A rotor pack of steel cores and magnets is threaded onto a shaft against a collar, with glue between the pieces. Something has to hold it tight from the open end while the glue cures, and stay there for good.

Measure from the pack's nominal end face. The shaft is stainless, 9.97 mm in diameter, with a keyway 3 mm wide and 0.9 mm deep running along it. A bearing begins 5.4 mm behind the face and must never be touched, though the pack's length may vary by a few tenths of a millimetre. The pack is 29.8 mm across, and this piece must stay well inside that, because the rotor is ground and then slid through a 30 mm bore. It should resist 500 N of push from the pack and must not lead magnetic flux toward the bearing. No threads or grooves on the shaft, and no selected shims. 3,000 a year.

A plain ring with a press fit holds wherever it is stopped, so it follows the pack's real length without shims. Aluminium carries no flux to the bearing, and 6061-T6 has the strength for the fit.

The ring is 20 mm outside and 3 mm long, which leaves 2.4 mm to the bearing. Its bore is 9.94 mm, an interference of 0.03 mm. That gives about 93 MPa of pressure and 154 MPa of hoop stress at the bore. Over 2.7 mm of grip, less the keyway, and with friction of 0.15, it holds about 1 kN, twice what is asked.

It is turned from bar, with the bearing face and the reamed bore cut in one chucking, so that the face presses squarely on the last core. A 0.3 mm chamfer at the bore starts it on the shaft.

The model, in CadQuery:

```python
"""End ring. Pressed on behind the last core, however long the pack comes out; it keeps the pack tight against the shaft's collar. It bears with z = 0."""

import cadquery as cq

CHAMFER = 0.3
END_RING_D, END_RING_L, END_RING_PRESS = 20, 3, 0.03
CORE_BORE = 10
CORE_SEAT_D = CORE_BORE - 0.03

bore_d = CORE_SEAT_D - END_RING_PRESS
end_ring = (
    cq.Workplane("XY")
    .circle(END_RING_D / 2)
    .circle(bore_d / 2)
    .extrude(-END_RING_L)
    .faces(">Z")
    .edges()
    .chamfer(CHAMFER)
)

result = end_ring
```
